We need one sheet for both halves of a servo motor's rotor core: 136 a motor, 680,000 a year.

The core is 68 long, in two packs of 68 sheets. It slides over a ground shaft seat of 14.00 and is bonded with epoxy. Along its top the shaft has a groove 3 wide, with its floor 6.1 from the axis. The peak torque of 2.8 Nm must pass even if the bond fails.

Each pack carries four magnets, seated on a 20 mm circle, 78 degrees wide and 1.6 thick at their edges. They are glued, and must find their angle without a jig. To smooth the torque, the magnets of the rear pack must stand 15 degrees from those of the front pack. Only one die will be paid for.

Turning a sheet over mirrors it, so a magnet pattern set 7.5 degrees off the key gives packs 15 degrees apart. One progressive die then makes every sheet, in 0.5 M400-50A.

The key is a tongue in the bore, 2.8 wide, with its tip 6.3 from the axis. It has 0.1 of play each side and 0.2 at the floor. At peak torque the shaft's groove sees 2.8 / 0.0067 = 420 N over 68 mm of tongue, which bears on about 0.34 of height inside its rounded tip: 18 MPa. The tongues can thus carry the load alone.

The bore is 14.05, which leaves a thin film of epoxy on the seat. The outside is 20, so 3 mm of steel joins the magnets behind.

Four ribs, 1.9 wide, stand in the 12 degree spaces between magnets, about 2.1 wide there. They locate the magnets while the glue sets. At 0.8 high they stay below the magnets' 1.6 edges.

The part in build123d (millimetres):

```python
"""Rotor lamination."""

from build123d import *

BOND_GAP = 0.05                 # room for epoxy in the rotor packs, on the diameter
SHEET_T = 0.5
SLOTS = 12
POLES = 4
SLOT_PITCH = 360 / SLOTS
CORE_D, CORE_SEAT = 20, 14
SKEW = SLOT_PITCH / 2           # cancels the cogging of 12 and 36 a turn; the poles stand half of it off the tongue, and the rear pack is turned over
TONGUE_W, TONGUE_TIP = 2.8, 6.3  # each sheet's key in the shaft's long groove
NIB_W, NIB_H = 1.9, 0.8         # ribs that locate the magnets


def rotor_disc():
    with BuildSketch() as disc:
        Circle(CORE_D / 2)
        with PolarLocations(CORE_D / 2, POLES, 180 / POLES - SKEW / 2):
            RectangleRounded(2 * NIB_H, NIB_W, 0.3)
    return disc.sketch


def rotor_bore():
    with BuildSketch() as bore:
        Circle((CORE_SEAT + BOND_GAP) / 2)
        with Locations((0, TONGUE_TIP)):
            RectangleRounded(TONGUE_W, TONGUE_W, 0.2, align=(Align.CENTER, Align.MIN), mode=Mode.SUBTRACT)
    return bore.sketch


disc, bore = rotor_disc(), rotor_bore()
with BuildPart() as sheet:
    with BuildSketch():
        add(disc)
        add(bore, mode=Mode.SUBTRACT)
    extrude(amount=SHEET_T)

result = sheet.part
```
